On the right side of a drone, a control aerial must stand upright beside the battery, held by one fitting. The origin is the axis of a 5 mm pillar on the deck, x to the nose and y to the left; the top plate closes the pillar 20 mm up, reaches outboard to y = -4.5 there and has a 3.2 mm hole at (0, 5.5), 2 mm deep. The aerial's feed block, 3 x 6 x 10 mm, is centred at (10, -9, 7.5). From it, a flexible whip of 2.2 mm diameter runs 92 mm upwards, leaning 27.2° aft. Battery and strap buckle fill the space inboard of y = -3.9 from 25 mm up. The aerial weighs 3.5 g, and must come out by hand from the right. Build 200 a year, for snow and frost.

Small numbers and a leaning groove suit filament printing. I use PETG, which bears wet and frost, and print it on its side with supports.

A ring 12 mm high and 1.5 mm thick grips the pillar under the top plate. Its bore is reamed to 4.97 mm for a light press. Grip alone might let it turn or slip, so a 2.9 mm peg enters the top plate by 1.8 mm, and a thin leg beside the pillar ends 0.3 mm above the deck. If the ring slides down, the peg still holds by 1.5 mm.

A blade 6.5 mm thick carries the whip for some 30 mm above its feed point and stays 1.2 mm outboard of the top plate's edge and 1.8 mm outboard of the buckle's space. Its groove is 2.1 mm across behind a 1.6 mm mouth that opens to the right, so the whip pushes in and stays. A slot 3 mm wide and some 4.7 mm deep, open below, takes the upper half of the feed block and keeps it from turning.

CAD program (CadQuery, mm):

```python
"""Dipole holder. A ring that is pressed onto the right rear middle standoff and pegged to the top plate, a leg down to the deck, and a grooved blade that the upper whip is pushed into. z = 0 is the ring's underside, 8 mm above the deck."""

import cadquery as cq

FOOT_H = 7
ARM_T = 6
DECK_T = 2
BAY_H = 20
Z_ARM = FOOT_H
Z_DECK = Z_ARM + ARM_T
Z_BAY = Z_DECK + DECK_T
Z_TOP = Z_BAY + BAY_H
MID_X, MID_Y = 26, 18  # how far the standoff, the brief's pillar, stands aft and to the right of the craft's middle
POST_D = 5
LEAD_IN = 0.3
SLEEVE_D = 8.4
SLEEVE_BORE = 5.4
WHIP_D = 2.2
DIPOLE_AT = (-16, -27, 22.5)
DIPOLE_LEAN = 27.2
CLIP_T, CLIP_Z0, CLIP_Z1, CLIP_BARB, CLIP_SQUEEZE = 6.5, 23, Z_TOP, 0.3, 0.1
FEED_T = 3
FEED_L = 10
PEG_AT, PEG_D, PEG_H = 5.5, 2.9, 1.8  # the holder's peg in the top plate
LEG_W, LEG_T, LEG_TURN, LEG_PLAY = 2, 1.6, -20, 0.3  # the holder's leg inboard of the standoff ends over the deck, so that the peg can't leave its hole
CLIP_PRESS = 0.03
CLIP_OUTLINE = [(-4.5, -0.5, 1), (3.5, 1, 0), (8.5, 1, 3), (8.5, 8, 3), (7, 10, 0), (6.8, 21, 20), (4.8, 32, 1.5), (-3.6, 32, 1.5), (-6, 22, 20), (-5.8, 10, 20)]


def rounded(corners):
    """A polygon from corners (x, y, radius)."""
    points = [c[:2] for c in corners]
    shape = cq.Sketch().polygon(points + points[:1])
    for x, y, r in corners:
        if r:
            shape = shape.vertices(cq.selectors.NearestToPointSelector((x, y, 0))).fillet(r).reset()
    return shape


DIPOLE = cq.Location(DIPOLE_AT, (0, -DIPOLE_LEAN, 0))
DIPOLE_POST = cq.Location((-MID_X, -MID_Y, CLIP_Z0))

blade = cq.Plane(DIPOLE_POST.inverse * DIPOLE)
height = CLIP_Z1 - CLIP_Z0
arm_l = -blade.origin.y - 2

peg = (
    cq.Workplane("XY", origin=(0, PEG_AT, height))
    .circle(PEG_D / 2)
    .extrude(PEG_H)
    .faces(">Z")
    .edges()
    .chamfer(LEAD_IN)
)
leg = (
    cq.Workplane("XY")
    .box(LEG_W, LEG_T, BAY_H - LEG_PLAY, centered=(True, False, False))
    .translate((0, SLEEVE_BORE / 2, Z_BAY + LEG_PLAY - CLIP_Z0))
    .rotate((0, 0, 0), (0, 0, 1), LEG_TURN)
)

holder = (
    cq.Workplane(cq.Plane(blade.origin, blade.xDir, -blade.yDir))
    .placeSketch(rounded(CLIP_OUTLINE))
    .extrude(CLIP_T / 2, both=True)
    .faces("<Y")
    .edges()
    .chamfer(0.8)
    .union(cq.Workplane("XY").circle(SLEEVE_D / 2 - 0.2).extrude(height))
    .union(cq.Workplane("XY", origin=(1, -arm_l / 2, 2)).rect(5, arm_l).extrude(height - 2))
    .union(
        cq.Workplane("XY", origin=(0, PEG_AT / 2, height))
        .slot2D(PEG_AT + PEG_D + 1.5, PEG_D + 1.5, 90)
        .extrude(-3)
    )
    .union(peg)
    .union(leg)
    .cut(cq.Workplane("XY").circle((POST_D - CLIP_PRESS) / 2).extrude(height))
    .cut(cq.Workplane(blade).circle((WHIP_D - CLIP_SQUEEZE) / 2).extrude(40, both=True))
    .cut(
        cq.Workplane(blade)
        .center(0, -CLIP_T / 2)
        .rect(WHIP_D - 2 * CLIP_BARB, CLIP_T)
        .extrude(40, both=True)
    )
    .cut(cq.Workplane(blade).box(FEED_T, CLIP_T, FEED_L))
)

result = holder
```
